- Shows the chosen dose on a hand dispenser's scale, and spreads the clamping knob's force on the sleeve.
- Radii are from the sleeve's axis. The sleeve is 40.5 mm across, with a lengthwise slot 5.6 mm wide.
- Two lugs in the slot, 73.4 mm apart, reach out to radius 19.3 mm. They must stop the pointer just beyond 1 and 10 ml, which are 63 mm apart.
- A toothed block inside the sleeve reaches out to radius 17.5 mm. Its 5 mm stud passes through this part.
- The knob is 11.5 mm across and seats at radius 22.5 mm.
- Scale marks are 0.5 mm wide and 1.4 mm apart. They begin 27° round from the slot's middle.
- The clamp may reach 100 N.
- Used with gloves and wiped with ethanol, near acid vapour.
- Quantity: 3,000 a year.

The knob needs a flat seat and the sleeve is round, so the pointer is a saddle washer. It is 13.5 mm across, with a 20.25 mm radius underneath. About 70 mm² bears on the sleeve beside the slot, so a 100 N clamp makes 1.4 MPa. PP carries that and moulds in a simple two-plate tool, parted along the saddle.

A key 10 mm long and 5.3 mm wide runs in the slot and keeps the pointer square to the scale. Between the lugs it can travel 63.4 mm, which is 0.2 mm past each end of the scale. It reaches in to radius 18.25 mm. That overlaps the lugs by about 1 mm and stays clear of the block.

The stud's hole is 5.2 mm wide and would leave slivers of 0.05 mm beside it in the key. I cut the key away there, so two separate bars remain.

The tip narrows to about 0.8 mm and reaches 9.5 mm sideways, or 28° round, just on to the marks.

The part in build123d (millimetres):

```python
"""Pointer. A saddle washer under the knob; z = 0 is the sleeve's axis."""

from build123d import *

PLAY = 0.3
KNOB_THREAD = (5, 1.5)
SLEEVE_D = 40.5
SLOT_W = 5.6
KEY_L = 10
POINTER_D, POINTER_R, POINTER_TIP = 13.5, 22.5, 9.5
BASE = (Align.CENTER, Align.CENTER, Align.MIN)
CUT = Mode.SUBTRACT

r = SLEEVE_D / 2
with BuildPart() as piece:
    with BuildSketch(Plane.XY.offset(r - 3)):
        Circle(POINTER_D / 2)
        Polygon((-3, 5), (3, 5), (0.4, POINTER_TIP), (-0.4, POINTER_TIP), align=None)
    extrude(amount=POINTER_R - r + 3, taper=1.5)
    Cylinder(r, SLEEVE_D, rotation=(0, 90, 0), mode=CUT)
    with BuildSketch(Plane.XY.offset(r + 0.5)):  # key in the slot
        Rectangle(KEY_L, SLOT_W - PLAY)
        Rectangle(KNOB_THREAD[0] - 1, SLOT_W, mode=CUT)
    extrude(amount=-2.5)
    Cylinder((KNOB_THREAD[0] + 0.2) / 2, SLEEVE_D, align=BASE, mode=CUT)

result = piece.part
```
